This body carries a 102 kg tracked robot and keeps IP65 around its electronics; 60 a year. Datum: plan centre at ground level, x rearward. The side faces, at y ±112 mm, take hub units (90 mm spigot, six M5 on 100 mm) at x ±195, z 143, and flipper drives (32 mm spigot, four M5 on 48 mm) at x ±87.4, z 116 front left and rear right, z 170 elsewhere. M8 sensors sit at x ±133, z 143, and an M8 vent at x 0, z 108, left. A chain draws hub and drive together with 2.6 kN, or 3.4 kN under a blow. Through each end look three 24 mm barrels, 58 mm apart, z 160, with M4 screws midway. The deck seats at z 197 on M5 screws at (±300, ±75) and, at y ±107, x ±255, ±135 and −20. On the floor, z 80, stand a tray (M4 at x ±12, y 0 and ±88) and a computer (M5 at 135, ±55). The belly must slide over step edges.

Eight bores must stay true to each other under chain pull, and the box must be tight. A welded box would distort around them, and 60 a year do not repay a casting pattern. I mill it in one piece from a 6061 billet. About 45 kg of metal becomes roughly 6 kg, which is the price of having no seams.

The side walls are 10 mm thick. That leaves 2.5 mm on each side of the M5 deck threads in the rim, and loads the 32 mm bore with only 3,400/(32 × 10) = 11 MPa. The deck screws stand 60 mm to either side of each hub axis, because the 90 mm bore ends 9 mm below the rim.

The floor is 5 mm thick. Both ends rise at 45° over 45 mm, so that the belly rides up on edges. Inside, the floor follows in 10 mm steps, which a plain end mill cuts, and keeps at least 5.6 mm of metal. The inner corners have a 14 mm radius for a stout cutter.

The part in CadQuery (millimetres):

```python
"""Hull."""

import math
import cadquery as cq

WHEELBASE, HUB_HEIGHT = 390, 143
PITCH = {2: 0.4, 3: 0.5, 4: 0.7, 5: 0.8, 6: 1, 8: 1.25, 16: 2, 20: 1}  # M20 is the fine thread of a bearing nut
CLEARANCE = {2: 2.4, 3: 3.4, 4: 4.5, 5: 5.5, 6: 6.6, 8: 9, 16: 17}
SUNK_HEAD = 2.24  # ISO 10642, times the thread's diameter
LEAD_IN = 0.4


def around(circle, count, start=0, at=(0, 0)):
    """Points evenly spaced on a circle of that diameter."""
    return [polar(circle / 2, start + 360 * k / count, at) for k in range(count)]


def polar(radius, angle, at=(0, 0)):
    return at[0] + radius * math.cos(math.radians(angle)), at[1] + radius * math.sin(math.radians(angle))


def both(*points):
    """Each point with its twin across the X axis."""
    return [(x, side * y) for x, y in points for side in (-1, 1)]


def corners(half_x, half_y, at=(0, 0)):
    return [(at[0] + i * half_x, at[1] + j * half_y) for i in (-1, 1) for j in (-1, 1)]


HULL_X, HULL_Y, HULL_WALL, HULL_RAMP = 305, 112, 10, 45
BELLY, FLOOR, HULL_TOP = 75, 80, 197
DECK_SCREWS = both((-300, 75), (300, 75), *[(x, HULL_Y - HULL_WALL / 2) for x in (-255, -135, -20, 135, 255)])
DRIVING_CAMERA_Z, LAMP_Y, LAMP_D, DRIVING_CAMERA_SCREW_Y = 160, 58, 24, 29
COMPUTER_X, COMPUTER_SCREW_Y = 135, 55
HULL_VENT = (0, 108)
TRAY_SCREWS = corners(12, 88) + around(24, 2)
CARRIER_SPIGOT = 90
CARRIER_SCREWS = around(100, 6)
FLIPPER_MOTOR_BACK = 106.6
FLIPPER_MOTOR_RISE = 27
THROW = 1
ECCENTRIC_D = 32
ECCENTRIC_HOLES = around(48, 8)
ECCENTRIC_AT, ANGLE_SENSOR_AT = (-FLIPPER_MOTOR_BACK - THROW, FLIPPER_MOTOR_RISE), (-62, 0)


def block(half_x, half_y, z0, z1, radius):
    """A centred block with round upright edges."""
    return (
        cq.Workplane("XY")
        .workplane(offset=z0)
        .rect(2 * half_x, 2 * half_y)
        .extrude(z1 - z0)
        .edges("|Z")
        .fillet(radius)
    )


def drilled(d, points, z0, z1, on="XY"):
    return cq.Workplane(on).workplane(offset=min(z0, z1)).pushPoints(points).circle(d / 2).extrude(abs(z1 - z0))


def sunk(profile, points, z, depth, on):
    """Holes of that (radius, depth) profile, from the face at z toward the sign of depth."""
    tool = (
        cq.Workplane("XZ")
        .polyline([(r, math.copysign(1, depth) * h) for r, h in profile])
        .close()
        .revolve(360, (0, 0, 0), (0, 1, 0))
        .val()
    )
    return cq.Workplane(on).workplane(offset=z).pushPoints(points).eachpoint(lambda loc: tool.moved(loc), True)


def tapped(m, points, z, depth, on="XY"):
    """Blind threads; the tap drill runs two pitches further."""
    core, thread = (m - PITCH[m]) / 2, abs(depth)
    floor = thread + 2 * PITCH[m]
    return sunk([(0, 0), (m / 2, 0), (m / 2, thread), (core, thread), (core, floor), (0, floor + 0.36 * core)], points, z, depth, on)


def countersunk(m, points, z, depth, on="XY"):
    head, hole = SUNK_HEAD * m / 2, CLEARANCE[m] / 2
    return sunk([(0, 0), (head, 0), (hole, head - hole), (hole, abs(depth)), (0, abs(depth))], points, z, depth, on)


def seat(d, z, depth, points=((0, 0),), on="XY"):
    """A bore with a lead-in at its mouth."""
    return sunk([(0, 0), (d / 2 + LEAD_IN, 0), (d / 2, LEAD_IN), (d / 2, abs(depth)), (0, abs(depth))], points, z, depth, on)


SIDE = "XZ"  # x and height; its z points to the robot's left
END = "YZ"  # y and height; its z points to the rear


def on_side(end, side, points, at=(0, 0)):
    """Where points about a hub lie on the hull's side; the left and right flipper motors lie one above the other."""
    return [(end * (WHEELBASE / 2 + at[0] + x), HUB_HEIGHT - end * side * (at[1] + y)) for x, y in points]


def make_hull():
    inner = HULL_Y - HULL_WALL
    hull = block(HULL_X, HULL_Y, BELLY, HULL_TOP, 8)
    for end in (-1, 1):
        ramp = (
            cq.Workplane(SIDE)
            .polyline([(end * HULL_X, BELLY), (end * HULL_X, BELLY + HULL_RAMP), (end * (HULL_X - HULL_RAMP), BELLY)])
            .close()
            .extrude(HULL_Y, both=True)
        )
        hull = (
            hull.cut(ramp)
            .cut(drilled(LAMP_D + 0.5, [(y, DRIVING_CAMERA_Z) for y in (-LAMP_Y, 0, LAMP_Y)], end * HULL_X, end * (HULL_X - HULL_WALL), END))
            .cut(drilled(CLEARANCE[4], [(s * DRIVING_CAMERA_SCREW_Y, DRIVING_CAMERA_Z) for s in (-1, 1)], end * HULL_X, end * (HULL_X - HULL_WALL), END))
        )
    hull = hull.cut(block(HULL_X - HULL_WALL, inner, FLOOR + 38, HULL_TOP, 14))
    for rise in (30, 20, 10, 0):  # the floor steps up over the ramps
        hull = hull.cut(block(257 + rise, inner, FLOOR + rise, HULL_TOP, 14))
    for side in (-1, 1):
        face, through = -side * HULL_Y, side * HULL_WALL
        for end in (-1, 1):
            hull = (
                hull.cut(seat(CARRIER_SPIGOT, face, through, on_side(end, side, [(0, 0)]), SIDE))
                .cut(drilled(5, on_side(end, side, CARRIER_SCREWS), face, face + through, SIDE))
                .cut(seat(ECCENTRIC_D, face, through, on_side(end, side, [ECCENTRIC_AT]), SIDE))
                .cut(countersunk(5, on_side(end, side, ECCENTRIC_HOLES[1::2], ECCENTRIC_AT), face, through, SIDE))
                .cut(drilled(8, on_side(end, side, [ANGLE_SENSOR_AT]), face, face + through, SIDE))
            )
    return (
        hull.cut(drilled(8, [HULL_VENT], inner, HULL_Y, SIDE))
        .cut(tapped(5, DECK_SCREWS, HULL_TOP, -12))
        .cut(drilled(4, TRAY_SCREWS, BELLY, FLOOR))
        .cut(countersunk(5, both((COMPUTER_X, COMPUTER_SCREW_Y)), BELLY, FLOOR - BELLY))
    )


result = make_hull()
```
